- Carries the output's angle from the front of a robot joint to a sensor at its rear, through the hollow motor shaft, and shields an 8 mm cable.
- Datum: the tube's rear end, forward positive.
- Front: a 14 mm socket in the output cover, 7.3 deep, bottom at 130.4. No play is allowed.
- A 14 mm lip seal at 119.1 to 122.1 turns round the tube with the motor, at up to about 4,000 rpm, in grease.
- Motor shaft: bore 15, from 28.5 to 117.4.
- Code-ring hub: bore 13, at 16 to 26.4, locked at 18.45 after sliding to its setting.
- Rear support: a 12 x 21 x 5 bearing at 0.2 to 5.2, which sits in a cap and comes off with it. It must not wander forward.
- Load: only seal and bearing friction.
- Parts go on from the rear; the seal's lip has to survive that.
- Quantity: 500 a year.

A lip running at π × 0.014 × 4,000 / 60 = 2.9 m/s would wear a soft tube, so I choose 42CrMo4 with the seal land hardened to 52 HRC. It is turned from drawn tube, its seats are ground in one holding, and it is blackened.

The bore is 10 mm, 1 mm clear all round the cable. Outside, the diameters rise from the rear: 11.98 for the bearing, 12.98 for the hub, a 13.6 shank and a 14.04 land. The shank leaves 0.7 to the spinning shaft. The land does two jobs, seal track and press fit, with 0.04 interference in the socket.

Ramps 1 mm long join the steps and lead the seal's lip up. The first begins 0.3 past the bearing and keeps it in the cap. A flat 0.3 deep takes the hub's set screw and leaves 1.2 of wall. The thinnest wall, 1 mm, is at the bearing.

The model, in OpenSCAD:

```openscad
// Centre tube.

$fn = 96;

BORE_D = 10;
CAP_L = 35.4;
PLATE_T = 5;
MOTOR_HOUSING_L = 39.5;
GEAR_HOUSING_L = 20.5;
BRIM_T = 3;
RING_L = 17.5;
STEP = 1;
SPLINE_T = 7.5;
COVER_T = 5;
Z_PLATE = CAP_L;
Z_MOTOR_HOUSING = Z_PLATE + PLATE_T;
Z_GEAR_HOUSING = Z_MOTOR_HOUSING + MOTOR_HOUSING_L;
Z_BRIM = Z_GEAR_HOUSING + GEAR_HOUSING_L;
Z_RING = Z_BRIM + BRIM_T;
Z_MOUNT = Z_RING + RING_L;
Z_SPLINE = Z_MOUNT + STEP;
Z_COVER = Z_SPLINE + SPLINE_T;
Z_FACE = Z_COVER + COVER_T;
SEAM = 0.2;
EDGE = 0.3;
LEAD = 0.5;
PLAY = 0.04;  // the seats for bearing and hub take half of it: 0.02 is the middle of H7/g6 at 12 and 13 mm
PRESS = 0.04;  // a ground shaft in a bored H7 seat
FLEX_L = 25;
CAM_L = 7.7;
CAM_BORE = 20;
Z_CAM = Z_BRIM + FLEX_L - EDGE - CAM_L;
TUBE_BEARING = [12, 21, 5];
TUBE_SEAL = [14, CAM_BORE, 3];
COVER_LIP_T = 1;
BOARD_T = 1.6;
SHORT_POST = 7;
LONG_POST = 24;
Z_DRIVE = Z_PLATE - LONG_POST - BOARD_T;
Z_ENCODER = Z_PLATE - SHORT_POST - BOARD_T;
PAD_GAP = 1.6;
CAP_LAND = Z_DRIVE - PAD_GAP;
CODE_RING = [20, 34.5, 1.5];
SENSOR_H = 0.95;
SENSOR_GAP = 0.4;
HUB_COLLAR_L = 5;
FLAT_DEPTH = 0.3;
FLAT_L = 3;
HUB_TRIM = 0.25;  // room to set the motor's own code-ring hub, between its lip and the shaft's end
SET_SCREW_AT = CODE_RING[2] + HUB_COLLAR_L / 2;
Z_MOTOR_RING = Z_ENCODER + BOARD_T + SENSOR_H + SENSOR_GAP;  // the faces that the chips read
Z_OUTPUT_RING = Z_ENCODER - SENSOR_H - SENSOR_GAP;
Z_SHAFT = Z_MOTOR_RING + CODE_RING[2] + HUB_TRIM;
TUBE_D = TUBE_SEAL[0];
TUBE_SHANK_D = 13.6;
TUBE_HUB_D = 13;
Z_TUBE = 3;
TUBE_L = Z_FACE - COVER_LIP_T - Z_TUBE;
TUBE_FLAT_Z = Z_OUTPUT_RING - SET_SCREW_AT - Z_TUBE;

// A seat for a set screw, across a shaft of diameter d.
module flat(d, z) {
    translate([d / 2 - FLAT_DEPTH, -d / 2, z - FLAT_L / 2])
        cube([1, d, FLAT_L]);
}

TUBE_RAMP = 1;
TUBE_BEARING_ROOM = 0.3;
TUBE_STEPS = [CAP_LAND + TUBE_BEARING_ROOM - Z_TUBE, Z_SHAFT - Z_TUBE, Z_CAM - Z_TUBE];

// Seats for bearing and hub, the shank, and one land for seal and cover; ramps lead the seal's lip
// over each step, and the first keeps the bearing in the cap.
seats = [TUBE_BEARING[0] - PLAY / 2, TUBE_HUB_D - PLAY / 2, TUBE_SHANK_D, TUBE_D + PRESS];
ramps = [
    for (k = [0 : len(TUBE_STEPS) - 1])
        each [
            [seats[k] / 2, TUBE_STEPS[k]],
            [seats[k + 1] / 2, TUBE_STEPS[k] + TUBE_RAMP]
        ]
];
tube_outside = [
    [seats[0] / 2 - EDGE, 0],
    [seats[0] / 2, EDGE],
    each ramps,
    [seats[3] / 2, TUBE_L - LEAD],
    [seats[3] / 2 - LEAD, TUBE_L]
];
tube_inside = [
    [BORE_D / 2 + SEAM, TUBE_L],
    [BORE_D / 2, TUBE_L - SEAM],
    [BORE_D / 2, SEAM],
    [BORE_D / 2 + SEAM, 0]
];

module tube() {
    difference() {
        rotate_extrude()
            polygon(concat(tube_outside, tube_inside));
        flat(TUBE_HUB_D, TUBE_FLAT_Z);
    }
}

tube();
```
